A welding hose pack climbs to the rear of a wire feeder on a robot arm, and this bracket holds it so that its pull never reaches the connections inside. On the feeder's rear wall, 4 mm aluminium, are four M4 threads, 48 and 62 mm to the right of its middle and 16 and 30 mm above its floor, and the wire inlet's flange begins 44 mm above the floor. The pack's clamp stands on a plane 82 mm to the right of the middle, facing inward, with its centre 102 mm behind the wall and 3 mm below the floor, on two M6 screws at ±27 mm along the arm; allow a pull of 150 N in any direction, spatter, and 400 pieces a year.

The wall and the clamp's plane are square to each other, so a single 90° bend joins them. The bracket is laser cut and bent from mild steel.

It is 6 mm thick for two reasons. The clamp's M6 screws get six turns of thread in the plate itself. And a sideways pull of 150 N, about 94 mm from the bend, stresses the 28 mm high neck with 14,100 / 168 = 84 MPa, well under the steel's 235.

The flange on the feeder is 48 mm wide and 28 mm high. It ends 37 mm above the floor, under the wire inlet. Behind the neck the plate widens downward to take both clamp screws, and its corners are rounded where hoses pass.

CAD program (build123d, mm):

```python
"""Hose bracket, in the robot arm's frame: x forward, y to the left, z up.
The feeder's rear wall is at x = -180, its middle at y = 0 and the underside of its floor at z = 233."""

import math
from typing import NamedTuple
from build123d import *

FRONT = (1, 0, 0)
BACK = (-1, 0, 0)
LEFT = (0, 1, 0)
UP = (0, 0, 1)
PITCH = {3: 0.5, 4: 0.7, 5: 0.8, 6: 1, 8: 1.25, 10: 1.5, 12: 1.75, 16: 2}
TAP_DRILL = {3: 2.5, 4: 3.3, 5: 4.2, 6: 5, 8: 6.8, 10: 8.5, 12: 10.2, 16: 14}
CLEAR = {3: 3.4, 4: 4.5, 5: 5.5, 6: 6.6, 8: 9, 10: 11, 12: 13.5, 16: 18}


def facing(at, way):
    """The plane through a point that looks along way. Its x is the frame's x, or the frame's y where it looks along x."""
    way = Vector(way).normalized()
    across = Vector(0, 1, 0) if abs(way.X) > 0.99 else Vector(1, 0, 0)
    return Plane(at, across - way * across.dot(way), way)


def place(at, way=UP, turn=0):
    """Puts a piece's origin at a point, with its z along way."""
    return facing(at, way).location * Rot(0, 0, turn)


def shifted(points, way, by):
    return [tuple(Vector(p) + Vector(way) * by) for p in points]


def outline(corners, plane=Plane.XY):
    """A closed sketch through corners (u, v), or (u, v, radius) where they are rounded."""
    with BuildSketch() as sketch:
        Polygon(*[c[:2] for c in corners], align=None)
        for u, v, radius in (c for c in corners if len(c) > 2):
            fillet(sketch.vertices().sort_by_distance((u, v, 0))[0], radius)
    face = sketch.sketch.face()
    return plane * (face if face.normal_at().Z > 0 else -face)


class Holes(NamedTuple):
    """Drilled holes under points. tap: the depth of a thread of size d. seat: a counterbore (d, depth).
    above: metal that stands over the points. ream: reamed to its grade. fine: the thread's pitch, where it isn't the coarse one."""
    at: list
    way: tuple
    d: float
    depth: float
    tap: float = 0
    seat: tuple = ()
    above: float = 0
    ream: bool = False
    grade: str = "H7"
    fine: float = 0

    def pitch(self):
        return self.fine or PITCH[self.d]

    def tap_drill(self):
        return self.d - self.fine if self.fine else TAP_DRILL[self.d]

    def cutters(self):
        core = (self.tap_drill() if self.tap else self.d) / 2
        steps = [(0, -self.depth - 0.6 * core), (core, -self.depth)]
        if self.tap:
            steps += [(core, -self.tap)] * (self.tap < self.depth) + [(self.d / 2, -self.tap)]
        if self.seat:
            steps += [(self.d / 2, -self.seat[1]), (self.seat[0] / 2, -self.seat[1])]
        return revolved([*steps, (steps[-1][0], self.above), (0, self.above)], self.at, self.way)

    def threads(self):
        """The size, pitch and two ends of each hole's thread."""
        return [{"male": False, "d": self.d, "pitch": self.pitch(), "from": a, "to": b} for a, b in zip(self.at, shifted(self.at, self.way, -self.tap))]

    def seats(self):
        """Where the heads of the screws in these holes bear."""
        return [place(p, self.way) for p in shifted(self.at, self.way, -self.seat[1] if self.seat else 0)]


def revolved(corners, points, way):
    solid = Solid.revolve(outline(corners, Plane.XZ), 360, Axis.Z)
    return [solid.moved(place(p, way)) for p in points]


def cut(*features):
    """Takes flats, bores and holes out of the part that is being built."""
    for feature in features:
        add(feature.cutters(), mode=Mode.SUBTRACT)


CLAMP_BOLT = 27


class Folded(NamedTuple):
    """A strip with parallel bends. line: one face of it, through the corners, in a plane; the metal lies to its left. span: its extent along the plane's normal."""
    line: list
    t: float
    plane: Plane
    span: tuple

    def turns(self):
        ways = [math.degrees(math.atan2(b[1] - a[1], b[0] - a[0])) for a, b in zip(self.line, self.line[1:])]
        return [(b - a + 180) % 360 - 180 for a, b in zip(ways, ways[1:])]

    def section(self):
        """The inner radius of each bend is one thickness."""
        turns, ways = [0, *self.turns(), 0], [(Vector(b) - Vector(a)).normalized() for a, b in zip(self.line, self.line[1:])]
        near, far = [], []
        for point, way, turn in zip(self.line, [ways[0], *ways], turns):
            across = Vector(point) + (Vector(-way.Y, way.X) - way * math.tan(math.radians(turn) / 2)) * self.t
            near.append((*point, self.t * (2 if turn > 0 else 1)) if turn else point)
            far.append((across.X, across.Y, self.t * (1 if turn > 0 else 2)) if turn else (across.X, across.Y))
        return outline(near + far[::-1], self.plane.offset(self.span[0]))


def fold(strip):
    extrude(strip.section(), strip.span[1] - strip.span[0])


FEEDER_X = (-180, 60)
CASE_T = 4
CASE_TAP = (4, CASE_T + 3, CASE_T + 2)  # M4 through the case's sheet
HOSE_Y, BRACKET_T = -88, 6
HOSE_BRACKET = Folded([(-372, HOSE_Y), (FEEDER_X[0], HOSE_Y), (FEEDER_X[0], HOSE_Y + 48)], BRACKET_T, Plane.XY, (180, 272))
HOSE_SIDE = [(-170, 242), (-170, 270), (-292, 270, 4), (-342, 216, 4), (-228, 186, 4), (-208, 242, 6)]
HOSE_THREADS = Holes([(FEEDER_X[0], HOSE_Y + y, z) for y in (26, 40) for z in (249, 263)], BACK, *CASE_TAP)
HOSE_CLAMP = (-282, HOSE_Y + BRACKET_T, 230)
HOSE_CLAMP_THREADS = Holes([(HOSE_CLAMP[0] + u * CLAMP_BOLT, *HOSE_CLAMP[1:]) for u in (-1, 1)], LEFT, 6, BRACKET_T + 3, BRACKET_T + 2)

with BuildPart() as bracket:
    fold(HOSE_BRACKET)
    extrude(outline(HOSE_SIDE, Plane.XZ), 100, mode=Mode.INTERSECT)
    cut(Holes(HOSE_THREADS.at, FRONT, CLEAR[4], BRACKET_T + 1), HOSE_CLAMP_THREADS)

result = bracket.part
```
